Design the bar that carries a lower electrode of a spot welding gun; each gun has two, so 600 are needed a year. An aluminium arm clamps it in a 32 mm bore from 0 to 120 mm, measured from the arm's rear face, and a 6 mm dowel enters it from the side at 92 mm. The cap's adapter stands upright at 225 mm, with its shoulder 11 mm above the bar's axis and a 14 mm spigot 6 mm long, soldered in. The cap is pressed down with 5 kN, and 4.1 kA rms flows to it from the arm. Cooling water passes one way through a 6 mm tube, whose M10×1 collar lies at 9 to 15 mm behind an M10×1 hose elbow in the rear end, and the other way round the tube, by another elbow at the side, at 38 mm, which reaches the bar through an 18 mm hole in the arm. Under the adapter a 10 mm wide blade turns the water.

The bar is a cantilever, a conductor and a water pipe at once. CuCr1Zr, drawn and aged, is strong enough for the first and conducts well. It is sold as hollow bar, so I saw it to 248 mm and keep its 32 mm outside and 8 mm bore as they come.

At the arm's edge 5 kN acts on 105 mm: 525 N m on 3,204 mm³ is 164 MPa. The current spreads over 754 mm², or 5.4 A/mm².

A 20 mm flat milled 11 mm above the axis takes the adapter's shoulder, so the solder isn't pressed. Below it come the 14 mm seat and a 10 mm well for the blade, which reaches 5.5 mm under the axis.

The rear thread is 17 mm long and takes elbow and tube collar one behind the other. The side port breaks into the bore. The front end is tapped M10×1 for a plug. The dowel's hole is 7 mm deep, and its drilled point stays 3 mm from the water.

CAD program (CadQuery, mm):

```python
"""Lower shank. It lies along z, with its rear end and the arm's rear face at z = -70; -x is up."""

import math
import cadquery as cq

DOWEL = (6, 16)
THROAT = 155
SHANK_D, SHANK_X, SHANK_FLAT, WATER_WAY = 32, (-70, 178), 11, 8  # 165 MPa at 5 kN
SHANK_DOWEL_X = 22  # it sets the shank's reach and stands the cap upright
ELBOW_THREAD = (10, 1, 8)
SHANK_FEED_X = -32
TUBE_COLLAR = 6
LOWER_TUBE = (-61, 226)
BAFFLE_WELL = (10, 5.5)
LOWER_SPIGOT = (14, 6)


def drill(body, at, d, depth, size, length):
    """Cuts a hole down the -z of at: size wide for length, then d wide to depth; it ends in the drill's point."""
    core = (
        cq.Workplane("XZ")
        .polyline([(0, 0), (d / 2, 0), (d / 2, -depth), (0, -depth - 0.3 * d)])
        .close()
        .revolve(360, (0, 0), (0, 1))
        .val()
        .moved(at.plane.location)
    )
    mouth = at.circle(size / 2).extrude(-length)
    return body.cut(cq.Workplane(obj=core)).cut(mouth)


def water_port(body, at, length=ELBOW_THREAD[2] + 2):
    size, pitch = ELBOW_THREAD[:2]
    return drill(body, at, size - pitch, math.ceil(length + 2 * pitch), size, length)


def ream(body, at, d, length):
    return drill(body, at, d - 0.2, length, d, length)


SHANK_BACK = cq.Workplane("YX", origin=(0, 0, SHANK_X[0]))
SHANK_FRONT = cq.Workplane("XY", origin=(0, 0, SHANK_X[1]))
SHANK_SIDE = cq.Workplane("XZ", origin=(0, -SHANK_D / 2, SHANK_FEED_X))
SHANK_TOP = cq.Workplane("ZY", origin=(-SHANK_D / 2, 0, THROAT))
SHANK_DOWEL = cq.Workplane("XZ", origin=(0, -SHANK_D / 2, SHANK_DOWEL_X))

part = (
    cq.Workplane("XY", origin=(0, 0, SHANK_X[0]))
    .circle(SHANK_D / 2)
    .circle(WATER_WAY / 2)
    .extrude(SHANK_X[1] - SHANK_X[0])
)

# Stepped seat in the top
for d, depth in (
    (20, SHANK_D / 2 - SHANK_FLAT),
    (LOWER_SPIGOT[0], SHANK_D / 2 - SHANK_FLAT + LOWER_SPIGOT[1]),
    (BAFFLE_WELL[0], SHANK_D / 2 + BAFFLE_WELL[1]),
):
    part = part.cut(SHANK_TOP.circle(d / 2).extrude(-depth))

part = ream(part, SHANK_DOWEL, DOWEL[0], 7)
part = water_port(part, SHANK_BACK, LOWER_TUBE[0] - SHANK_X[0] + TUBE_COLLAR + 2)
part = water_port(part, SHANK_SIDE)
part = water_port(part, SHANK_FRONT)

result = part
```
